- Two per machine, 24 a year: one at each end of the table of a gantry mill.
- It catches chips that fall between the table's end and the end of the bed, and keeps them out of the frame.
- It lies on two side tubes, 200 mm wide with 25 mm corner radii. Their inner faces are 2,050 mm apart; walls stand against their outer sides, 2,450 mm apart.
- Across the tray, an upright end plate and the side of a cross tube are 182 mm apart. The front end plate reaches far below the tray; the rear one ends level with the tubes' tops.
- At the rear a 6 mm cable rises along the cross tube, its middle 5 mm from the tube's side.
- Load: up to 10 kg of dry chips, swept out by hand. Nobody steps here.
- Nothing lies below, so a sag of 20 mm does no harm, except along the rear end plate: there chips slip out once the tray's top sinks below the tubes' tops.

A flat strip does this job: 2,390 x 172 x 5 mm, laser cut from S235 and welded to the side tubes. It laps each tube by 170 mm, well past the rounded corner, and stops 30 mm short of the walls. It butts against the end plate and leaves 10 mm at the cross tube, which the rear cable needs and where a few chips can still fall through.

The tubes' rounded corners carry nothing, so the free span is 2,050 + 2 x 25 = 2,100 mm, and it decides the thickness. Steel and chips together weigh 0.11 N/mm. With welded ends the strip sags 0.11 x 2,100⁴ / (384 x 210,000 x 1,792) = 15 mm, within the 20 allowed, at a stress of some 56 MPa. At 3 mm the sag would be over 40 mm.

Along the rear end plate 15 mm is too much: the strip is 5 mm thick, so with only its ends welded a slot of 10 mm would open under the plate and let chips out. The rear tray's edge is therefore also welded to that plate, with stitches 30 mm long and 200 mm apart, laid from above. The upright plate, 120 mm high and 8 mm thick, then carries the edge: even under the tray's whole load it sags only 5 x 0.11 x 2,450⁴ / (384 x 210,000 x 1,152,000) = 0.2 mm between the walls.

A folded rim would be stiffer, but with these stitches the flat strip does the job.

The model, in CadQuery:

```python
"""Chip tray."""

import cadquery as cq

PLATE = 25
BED_X = 1250
FRAME_Y = (-2240, 2980)
END_T = 8
TUBE_W = 200
WALL_IN = BED_X - PLATE
PAD_Y = (-1950, -1000, 0, 1000, 1950)
PEDESTAL_T = 5


def make_chip_tray():
    # welded to the side tubes; the rear one's edge is also stitched to the end plate, from above
    return cq.Workplane("XY").box(
        2 * WALL_IN - 60, -FRAME_Y[0] - END_T - PAD_Y[-1] - TUBE_W / 2 - 10, PEDESTAL_T
    )


result = make_chip_tray()
```
